Under the shot unit of a die casting machine stands a welded base. Its sole plate juts out beyond the webs on both sides, and the levelling screws stand in that overhang. Ribs have to brace it.

Seen on one side, in mm from the base's middle (y) and underside (z):

- The web's outer face is at y 290.
- The sole's top is at z 19, and its edge at y 345.
- A side plate lies above, from y 307 to 345, with its underside at z 277. It carries outside loads and needs a prop.
- M24 levelling screws stand at y 320. A rib's middle is 43 or more from them along the base, and a spanner must turn their nuts, 36 across flats.
- The worst load is an estimated 11.3 kN on one screw.

Each base takes six, which makes 360 a year.

A levelling screw pushes the sole up 30 mm outside the web. The rib makes a tall bracket of that overhang: a plain rectangle, 50 mm deep and 258 mm high, welded to web and sole.

Its height fills the space from the sole to the side plate, so it props that plate too. It ends 5 mm short of the sole's edge, which leaves a ledge for the weld.

Stress is no concern. Even if one rib took a whole screw's load, it would see 11,300 N x 30 mm / (12.7 x 258² / 6 mm³) = 2.4 MPa. The plate is 12.7 mm thick. At 43 mm from the screw's axis, that leaves 16 mm between rib and nut for the spanner.

S235 plate, cut by laser, needs no further work before welding. With no holes and no handed shape, one part serves all six places.

The part in FreeCAD (millimetres):

```python
"""Shot rib, drawn lying flat: x runs outward from the web's face, y up from the sole's top, z through the plate."""

import FreeCAD as App
import Part
from FreeCAD import Vector

T13 = 12.7
T19 = 19.05
SHOT_BASE_Y = 345
SHOT_WEB_Y = 290
FASCIA_Z = 277


def make_shot_rib():
    return Part.makeBox(SHOT_BASE_Y - SHOT_WEB_Y - 5, FASCIA_Z - T19, T13)


result = make_shot_rib()
Part.show(result)
```
